All torque of a robot's elbow leaves the joint through this piece. Distances run from the joint housing's rim, toward the driven link.

- Bearing's inner ring: 69.96 mm, face at 7 mm, eight M6 threads on a 50 mm circle from 0°.
- Bearing's outer ring: 86 mm, standing still, face at 5 mm.
- Link: 103 mm bore, mouth at 2 mm, floor at 14 mm. Ten sunk M4 × 10 screws come in radially through its 4 mm wall at 8.25 mm, from 18°.
- The link has a notch at 180°, open at the mouth, its round end centred at 4.5 mm. It takes a 4 mm dowel at 4.2 mm, 8 mm long, that stands out 3 mm.
- A cable tube with a 22.04 mm seat is pressed into the centre.
- A cable-tie mount, one M3 screw, sits on the link's side at radius 38.25 mm, 0°.
- 200 N m of torque in motion, 250 when the brake holds, and 200 of tilt.
- 400 a year.

Eight screws on a small circle must pass 250 N m by friction. At 0.15 each needs 250 / (8 × 0.025 × 0.15) = 8.3 kN, so I tighten them to about 13 kN. Under a 10 mm head on a 6.6 mm hole that is 290 MPa. 6061 would yield, so the flange is C45, turned and blackened.

The web is 7 mm thick under the inner ring, and a recess 70 mm wide and 1.5 mm deep centres the ring. Outside it a rim 7.5 mm thick reaches back over the bearing, 1 mm clear of the standing outer ring, and ends 0.4 mm short of the housing.

The 102.92 mm outside slips into the link. Ten radial M4 threads sit level with the web, where there is depth for them. Of the torque each carries 250 / (10 × 0.0515) = 485 N. The tilt adds up to 4 × 200 / (10 × 0.103) = 777 N at right angles to that, so the worst screw carries 916 N, which an M4 bears in shear with ease. The dowel's 5 mm deep hole is in the rim, nearer the housing, so the dowel enters the link last, when the screw holes are all but covered. It stays in sight itself, to be turned to its notch, and in any other position it stops the flange 4.2 mm short.

The part in build123d (millimetres):

```python
"""Output flange 25. z = 0 is the housing's rim, and the driven link lies toward negative z."""

from dataclasses import dataclass
from math import dist
from typing import NamedTuple
from build123d import *

PITCH = {2: 0.4, 3: 0.5, 4: 0.7, 5: 0.8, 6: 1.0, 8: 1.25}
CLEAR = {2: 2.4, 3: 3.4, 4: 4.5, 5: 5.5, 6: 6.6, 8: 9}
SPIGOT_PLAY = 0.08
BAND_STRETCH = 1.2
BOND = 0.1
RETAINER_GAP = 0.03  # for retaining compound
PIN_D = 4  # the dowel's diameter, ISO 2338
DOWEL_L = 8  # ISO 2338
LEAD_IN = 0.5
OUTPUT_Z = -7
GAP = 2
RUNNING_GAP = 0.4
BAND_T = 1.5
DOWEL_Z = -4.2
DOWEL_PROUD = 3
DOWEL_ANGLE = 180
PILOT_H = 1.5
RECESS_H = 1
CASE_PILOT_H = 3.5
LEAD_ROOM = 1.5  # between the winding and the rear flange
CIRCLIP_T = 1
CIRCLIP_GROOVE = 1.1
SNAP_RING_PLAY = 0.05
SNAP_RING_ROOM = 2.5  # its groove and the land behind it
OUTPUT_RING_T = 1.6
RING_SETTING = 1.5  # the output encoder's ring slides this far each way on the tube, for its gap to be set
READ_GAP = 1
READER_T = 3
PLATE_T = 3
BOARD_T = 1.6
SHORT_PILLAR = 5
CAP_SEAM = 0.8
CORD = 2.5  # the cap's O-ring, squeezed radially by a fifth
GLAND_W = 2


@dataclass(eq=False)
class Joint:
    """The sizes of one joint module. Screws are (thread, length, count). Gears, motors and torques are sized for the arm's load"""

    size: int  # of the strain wave gear
    ratio: int
    rated: int  # N m: the motor's torque x ratio x 0.8, within the gear's permitted mean
    peak: int  # as the driver limits it, for two seconds
    speed: int
    housing_d: float
    wall: float
    branch_z: float
    rim_w: float  # the cap's rim
    spigot_d: float
    spigot_h: float
    spigot_screws: tuple
    output_pcd: float
    output_screws: tuple
    gear_d: float
    gear_pcd: float
    gear_screws: tuple
    ring_d: float
    ring_h: float
    roller_d: float
    race_w: float
    cup_d: float
    spline_h: float
    case_d: float
    case_flange: float
    case_screws: int
    ledge: float
    stator_d: float
    stator_bore: float
    stack: float
    winding: float
    slots: int
    bearing: tuple  # bore, outside, width
    preload: tuple  # the wave washer: fitted and free height, newtons as fitted
    seal: tuple  # outside, width
    nose_seal: tuple  # bore, outside, width
    tail_bearing: tuple  # bore, outside, width
    shaft_bore: float
    nose_d: float
    flats: float
    tube_body: float
    tube_bore: float
    back_t: float
    brake_d: float
    brake_h: float
    brake_pcd: float
    brake_screws: tuple
    lead_r: float
    lead_hole: float
    pillar_pcd: float
    post_flats: float
    encoder_d: float
    bundle_d: float
    board_d: float
    board_hole: float  # with its slit grommet out it passes the bus plugs, so that the board lifts off
    cap_pillar: float
    kit: str  # the two larger joints share encoders, plate and the outline of the driver

    def __post_init__(self):
        self.r = self.housing_d / 2
        self.seat_d = self.housing_d - 2 * BAND_T
        self.band_bore = self.seat_d - BAND_STRETCH
        self.screw_z = -(GAP + self.spigot_h + 0.5) / 2
        self.hub_d = self.nose_seal[1]
        self.tube_d = self.tail_bearing[0]
        self.tube_seat = self.tube_d + 2
        self.plate_bore = self.tail_bearing[1] + RETAINER_GAP
        self.gear_pilot = self.cup_d + 15
        self.nose_seal_z = OUTPUT_Z + self.race_w
        self.gland_d = self.housing_d - 2 * self.wall + CORD
        self.o_ring_bore = self.gland_d - GLAND_W - CORD
        self.rotor_seat = self.bearing[0] + 2.5
        self.case_pcd = (self.case_d + self.stator_d) / 2
        self.spline_z = OUTPUT_Z + self.ring_h
        self.case_z = self.spline_z + self.spline_h
        self.ledge_z = self.case_z + self.case_flange
        self.washer_z = self.case_z + RECESS_H + self.seal[1]
        self.front_z = self.washer_z + self.preload[0]
        self.rotor_z = self.washer_z + self.bearing[2] + self.winding + 0.5
        self.boss_z = self.rotor_z + self.stack + 1
        self.rear_z = self.boss_z + SNAP_RING_ROOM
        self.rear_top = self.rear_z + self.bearing[2]
        self.bore_groove = self.rear_z - CIRCLIP_T - SNAP_RING_PLAY
        self.shaft_groove = self.rear_top + CIRCLIP_T + SNAP_RING_PLAY - CIRCLIP_GROOVE
        self.case_bore = self.stator_d + BOND
        self.case_end = self.rotor_z + self.stack + self.winding + LEAD_ROOM + CASE_PILOT_H
        self.brake_z = self.case_end + self.back_t
        self.brake_top = self.brake_z + self.brake_h
        self.ring_top = self.brake_top + 6
        self.plate_z = self.ring_top + READ_GAP + READER_T
        self.plate_pillar = round(self.plate_z - self.brake_z)
        self.tube_step = self.ring_top - OUTPUT_RING_T - RING_SETTING
        self.tube_top = self.plate_z + PLATE_T + RING_SETTING
        self.board_z = self.plate_z + PLATE_T + SHORT_PILLAR
        self.cap_z = self.board_z + BOARD_T + self.cap_pillar
        self.length = self.cap_z - CAP_SEAM


MEDIUM = Joint(size=25, ratio=100, rated=124, peak=200, speed=180, housing_d=114, wall=4.5, branch_z=62, rim_w=7,
               spigot_d=103, spigot_h=14, spigot_screws=(4, 10, 10), output_pcd=50, output_screws=(6, 16, 8),
               gear_d=106, gear_pcd=96, gear_screws=(4, 25, 12), ring_d=86, ring_h=26, roller_d=70, race_w=13, cup_d=63, spline_h=9,
               case_d=87, case_flange=7, case_screws=3, ledge=9, stator_d=76, stator_bore=48, stack=22, winding=4.5, slots=18,
               bearing=(30, 42, 7), preload=(1.5, 3, 130), seal=(37, 4), nose_seal=(25, 32, 4), tail_bearing=(20, 27, 4), shaft_bore=22, nose_d=28, flats=26, tube_body=21, tube_bore=17, back_t=5,
               brake_d=60, brake_h=15, brake_pcd=53, brake_screws=(3, 20, 3), lead_r=33.5, lead_hole=6.5,
               pillar_pcd=80, post_flats=7, encoder_d=48, bundle_d=4.6, board_d=94, board_hole=19, cap_pillar=23, kit="large")
SMALL = Joint(size=17, ratio=120, rated=28, peak=54, speed=180, housing_d=84, wall=4, branch_z=54, rim_w=6.5,
              spigot_d=74, spigot_h=12, spigot_screws=(3, 8, 8), output_pcd=36, output_screws=(4, 12, 8),
              gear_d=77, gear_pcd=70, gear_screws=(3, 16, 8), ring_d=62, ring_h=22, roller_d=50, race_w=10, cup_d=43, spline_h=6,
              case_d=62, case_flange=4, case_screws=3, ledge=7, stator_d=50, stator_bore=31, stack=12, winding=3.5, slots=12,
              bearing=(17, 26, 5), preload=(1, 2.2, 70), seal=(23, 3), nose_seal=(14, 20, 3), tail_bearing=(10, 15, 4), shaft_bore=11.5, nose_d=16, flats=14.5, tube_body=10.8, tube_bore=8, back_t=5,
              brake_d=38, brake_h=12, brake_pcd=33, brake_screws=(2, 16, 3), lead_r=21.5, lead_hole=4,
              pillar_pcd=56, post_flats=6, encoder_d=40, bundle_d=3.8, board_d=67, board_hole=14, cap_pillar=18, kit="small")
OVER = Rot(180, 0, 0)


def chamfered(points):
    """(diameter, z) corners; a third number is the chamfer of that corner."""
    out = []
    for before, p, after in zip([points[-1], *points], points, [*points[1:], points[0]]):
        for q in (before, after) if len(p) > 2 else ():
            f = p[2] / dist((p[0] / 2, p[1]), (q[0] / 2, q[1]))
            out.append((p[0] + (q[0] - p[0]) * f, p[1] + (q[1] - p[1]) * f))
        if len(p) == 2:
            out.append(p)
    return out


def section(points, at=Location()):
    """The half section of a round piece, from (diameter, z) corners."""
    return at * Face(Wire.make_polygon([(d / 2, 0, z) for d, z in chamfered(points)]))


def circle_of(pcd, count, z, start=0.0, down=False):
    """Places on a bolt circle; their z points out of the face."""
    return [Rot(0, 0, start + 360 * k / count) * Pos(pcd / 2, 0, z) * (OVER if down else Location()) for k in range(count)]


def round_about(d, count, z, at=Location()):
    """Places round a barrel; their z points outward."""
    return [at * Rot(0, 0, 360 * (k + 0.5) / count) * Pos(d / 2, 0, z) * Rot(0, 90, 0) for k in range(count)]


class Holes(NamedTuple):
    """Like holes. kind: drill, ream or tap; sink: countersink's diameter; counter: counterbore's diameter and depth."""

    at: list
    d: float
    depth: float
    kind: str = "drill"
    blind: bool = False
    sink: float = 0
    counter: tuple = ()
    fine: float = 0

    @property
    def pitch(self):
        return self.fine or PITCH[self.d]

    @property
    def drill_d(self):
        return self.d - self.pitch if self.kind == "tap" else self.d - 0.1 * (self.kind == "ream")

    @property
    def drill_depth(self):
        return self.depth + self.blind * (2.5 * self.pitch if self.kind == "tap" else 0.5 * (self.kind == "ream"))


def drill(patterns):
    """Cuts the holes in the piece that is being built."""
    for h in patterns:
        mouth = [(h.d, 0.3)]
        if h.sink:
            mouth = [(h.sink + 0.6, 0.3), (h.d, (h.d - h.sink) / 2)]
        if h.counter:
            mouth = [(h.counter[0], 0.3), (h.counter[0], -h.counter[1]), (h.d, -h.counter[1])]
        floor = [(0, -h.depth)]
        if h.blind:
            floor = [(h.drill_d, -h.depth), (h.drill_d, -h.drill_depth)] * (h.kind != "drill") + [(0, -h.drill_depth - 0.3 * h.drill_d)]
        with Locations(*h.at):
            add(Solid.revolve(section([(0, 0.3), *mouth, (h.d, -h.depth), *floor]), 360, Axis.Z), mode=Mode.SUBTRACT)


def dowel_place(d, at=Location()):
    """Where the dowel that clocks a spigot crosses diameter d; z points outward, x into the mouth."""
    return at * Rot(0, 0, DOWEL_ANGLE) * Pos(d / 2, 0, DOWEL_Z) * Rot(0, 90, 0)


def dowel_hole(d, at=Location()):
    return Holes([dowel_place(d, at)], PIN_D, DOWEL_L - DOWEL_PROUD, "ream", blind=True)


def output_flange_profile(j):
    d, cup, floor = j.spigot_d - SPIGOT_PLAY, j.ring_d + 2, -j.spigot_h
    return [(j.tube_seat, floor, LEAD_IN), (d, floor, LEAD_IN), (d, -RUNNING_GAP, 0.3), (cup, -RUNNING_GAP), (cup, OUTPUT_Z + PILOT_H), (j.roller_d, OUTPUT_Z + PILOT_H, 0.3), (j.roller_d, OUTPUT_Z),
            (j.tube_seat, OUTPUT_Z, 0.3)]


def tie_mount_place(j):
    return Pos((j.output_pcd + j.spigot_d) / 4, 0, -j.spigot_h) * OVER


def output_flange_holes(j):
    return [Holes(circle_of(j.output_pcd, j.output_screws[2], OUTPUT_Z), CLEAR[j.output_screws[0]], OUTPUT_Z + j.spigot_h + 1),
            Holes(round_about(j.spigot_d, j.spigot_screws[2], j.screw_z), j.spigot_screws[0], (j.spigot_d - j.ring_d) / 2, "tap", blind=True),
            dowel_hole(j.spigot_d),
            *[Holes([tie_mount_place(j)], 3, 5, "tap", blind=True)] * (j is not SMALL)]


j = MEDIUM

with BuildPart() as flange:
    revolve(section(output_flange_profile(j)), Axis.Z)
    drill(output_flange_holes(j))

result = flange.part
```
